Please link an air drill's spindle to the feed screw of a rubber extruder. Zero is the spindle's shoulder, forward positive.

The spindle has a 3/8-24 UNF right-hand thread, 12 long, and turns clockwise seen from behind. The feed screw ends in a tang, 8 across flats on a 14.97 shank, reaching from 16 to 27; ahead of 27 the shank is full round. The feed screw can shift 0.3 forward, and none of its thrust may reach the drill.

Work is 5 N m at 550 rpm. A cured lump stalls the drill at 16 N m, and that will happen more than once. Keep within 28 diameter and behind 27, where a fixed cap begins. For cleaning, the drill is pulled straight off backward, and your part should come away with it. 1,200 a year, running in a dry, closed chamber.

Drive and load both tighten a right-hand thread here, so the coupling simply screws up against the spindle's shoulder. The thread is 14 long for the 12 mm spindle, and the 8.5 tapping bore runs on through.

The front end has an open slot, 8.18 wide and 11 deep. The tang slides in it with 0.18 of side play and about 1 mm free at each end, so thrust can't pass and the drill pulls straight off.

At stall the tang presses on each jaw with roughly 1.6 kN (16 N m over about 10 mm). That calls for 42CrMo4, turned to 20 diameter and induction hardened at the slot only; the thread stays soft and tough. Radii of 0.76 in the slot's root keep cracks from starting there. The length of 26 leaves 1 mm to the fixed cap.

The model, in FreeCAD:

```python
"""Coupling."""

import FreeCAD as App
import Part
from FreeCAD import Vector

TANG_L = 11
SPINDLE_D = 9.525
COUPLING_D, COUPLING_L, COUPLING_BORE, COUPLING_THREAD_L, SLOT_W, SLOT_R = 20, 26, 8.5, 14, 8.18, 0.76

outer = COUPLING_D / 2
profile = Part.makePolygon([
    Vector(0, SPINDLE_D / 2, 0),
    Vector(COUPLING_THREAD_L, SPINDLE_D / 2, 0),
    Vector(COUPLING_THREAD_L, COUPLING_BORE / 2, 0),
    Vector(COUPLING_L, COUPLING_BORE / 2, 0),
    Vector(COUPLING_L, outer, 0),
    Vector(0.5, outer, 0),
    Vector(0, outer - 0.5, 0),
    Vector(0, SPINDLE_D / 2, 0),
])
coupling = Part.Face(profile).revolve(Vector(0, 0, 0), Vector(1, 0, 0), 360)

slot = Part.makeBox(2 * TANG_L, SLOT_W, 2 * COUPLING_D,
                    Vector(COUPLING_L - TANG_L, -SLOT_W / 2, -COUPLING_D))
slot = slot.makeFillet(SLOT_R, [e for e in slot.Edges if e.BoundBox.ZLength > COUPLING_D])
coupling = coupling.cut(slot)

result = coupling
Part.show(result)
```
